A desk's left drawer bay needs a floor that ties its walls together and closes it from below. Measure x outward from the inner wall's face and y from the middle of the desk's depth. Five 8 mm dowels in that wall enter the part by 18 mm, at y = 0, ±140 and ±280, 8 mm below its upper face. A 25 mm outer wall stands on it, centred at x = 470.5, and takes 4 × 45 mm screws from below at y = ±90 and ±270. The back, centred at y = 308, takes three more at x = 63.5, 228.5 and 393.5. Round legs pass its outer corners, with axes at x = 496 and y = ±317; they are 47.4 mm in diameter at its underside and slimmer above. Strips 3 mm thick will bring its edges out to x = 496 and y = ±323. The drawers hang on the walls, but a porter may lift here with 330 N. We build 300 desks a year.

The floor sets the spacing of the walls, so it must not swell across its width. Veneered plywood, 19 mm thick, holds its size and needs only lipping at the edges. It is routed from sheet at 493 × 640 mm.

The two outer corners are cut to a radius of 23.9 mm, which clears the leg by 0.2 mm at the underside, where the leg is thickest. The leg can then close on the case from the side without the floor holding it off.

Along the inner edge are five dowel bores, 19 mm deep, with 4 mm of plywood above them and 7 mm below. Seven 4.5 mm holes, countersunk from beneath, take the screws, which reach 26 mm into the outer wall and the back. A lift from below presses the floor against those pieces and does not pull on the screws.

CAD program (OpenSCAD, mm):

```openscad
// Left bottom. The origin is on its upper face, midway between the bay's walls; x points inward, and the inner wall's face is at x = 229.

$fn = 96;

WIDTH = 1715;
DEPTH = 699;
HEIGHT = 787;
CASE_PROUD = 6;   // the case ahead of the legs' axes
PULL_REACH = 34;  // the pulls ahead of the case
LEFT = -1;
FRONT = -1;
REAR = 1;
ENDS = [FRONT, REAR];
FIT = 0.2;
SWELL_D = 50;
APEX_D = 51;
LEG_X = (WIDTH - SWELL_D) / 2;
LEG_Y = (DEPTH - SWELL_D / 2 - CASE_PROUD - PULL_REACH) / 2;
LEG_TOP_D = 40;
FOOT_D = 37;
SWELL_Z = 400;
PAD_H = 3;
PANEL = 19;
CASE_H = 267;
KNEE_W = 635;
BAY_W = 458;
OUTER_T = 25;  // thickness of the outer sides
LIP = 3;       // thickness of the lippings
CASE_Y = LEG_Y + CASE_PROUD;
CORE_X = LEG_X - LIP;
CORE_Y = CASE_Y - LIP;
BAY_IN = KNEE_W / 2 + PANEL;
BAY_OUT = BAY_IN + BAY_W;
BAY_X = BAY_IN + BAY_W / 2;
OUTER_X = BAY_OUT + OUTER_T / 2;
CASE_Z = HEIGHT - CASE_H;
UNDER_TOP = HEIGHT - PANEL;
BACK_Y = CORE_Y - 12;  // its screws and the legs' dowels stand three screw diameters inside the plywood
DOWEL_D = 8;
DOWEL_LENGTH = 30;
DOWEL_REACH = 12;  // it reaches 12 into a face, and the rest into an edge
GLUE_ROOM = 1;
EDGE_BORE = DOWEL_LENGTH - DOWEL_REACH + GLUE_ROOM;
WALL_DOWEL_YS = [-280:140:280];
BOTTOM_DOWEL_H = (LIP - PANEL) / 2;
BOTTOM_SCREW_XS = [400, 565, 730];
BOTTOM_SCREW_YS = [-270:180:270];
CASE_SCREW_HEAD = 8;
CASE_SCREW_CLEARANCE = 4.5;
eps = 0.01;

// Radius of a leg on its upper or lower taper.
function leg_r(z) =
    let (
        end_z = z > SWELL_Z ? UNDER_TOP : PAD_H,
        end_d = z > SWELL_Z ? LEG_TOP_D : FOOT_D
    )
    (APEX_D + (end_d - APEX_D) * (z - SWELL_Z) / (end_z - SWELL_Z)) / 2;

// Radius of the corner that a panel at this height leaves for a leg.
function cope_r(z) = leg_r(z) + FIT;

// Under a pedestal, along the back and along the outer side.
function bottom_screw_places(hand) = concat(
    [for (x = BOTTOM_SCREW_XS) [hand * x, BACK_Y]],
    [for (y = BOTTOM_SCREW_YS) [hand * OUTER_X, y]]
);

hand = LEFT;

module legs() {
    for (end = ENDS)
        translate([hand * (LEG_X - BAY_X), end * LEG_Y, -PANEL - eps])
            cylinder(h = PANEL + 2 * eps, r = cope_r(CASE_Z));
}

module dowel_bore() {
    translate([0, 0, -eps])
        cylinder(h = EDGE_BORE + eps, d = DOWEL_D);
}

module screw_hole() {
    rotate_extrude()
        polygon([
            [0, -eps],
            [CASE_SCREW_HEAD / 2 + eps, -eps],
            [CASE_SCREW_CLEARANCE / 2, (CASE_SCREW_HEAD - CASE_SCREW_CLEARANCE) / 2],
            [CASE_SCREW_CLEARANCE / 2, PANEL + eps],
            [0, PANEL + eps]
        ]);
}

module bottom() {
    difference() {
        translate([hand * (CORE_X - BAY_OUT) / 2, 0, -PANEL / 2])
            cube([CORE_X - BAY_IN, 2 * CORE_Y, PANEL], center = true);

        legs();

        // dowel bores in the inner edge
        for (y = WALL_DOWEL_YS)
            translate([-hand * BAY_W / 2, y, BOTTOM_DOWEL_H])
                rotate([0, -90, 0])
                    dowel_bore();

        // screw holes, countersunk from below
        for (p = bottom_screw_places(hand))
            translate([p.x - hand * BAY_X, p.y, -PANEL])
                screw_hole();
    }
}

bottom();
```
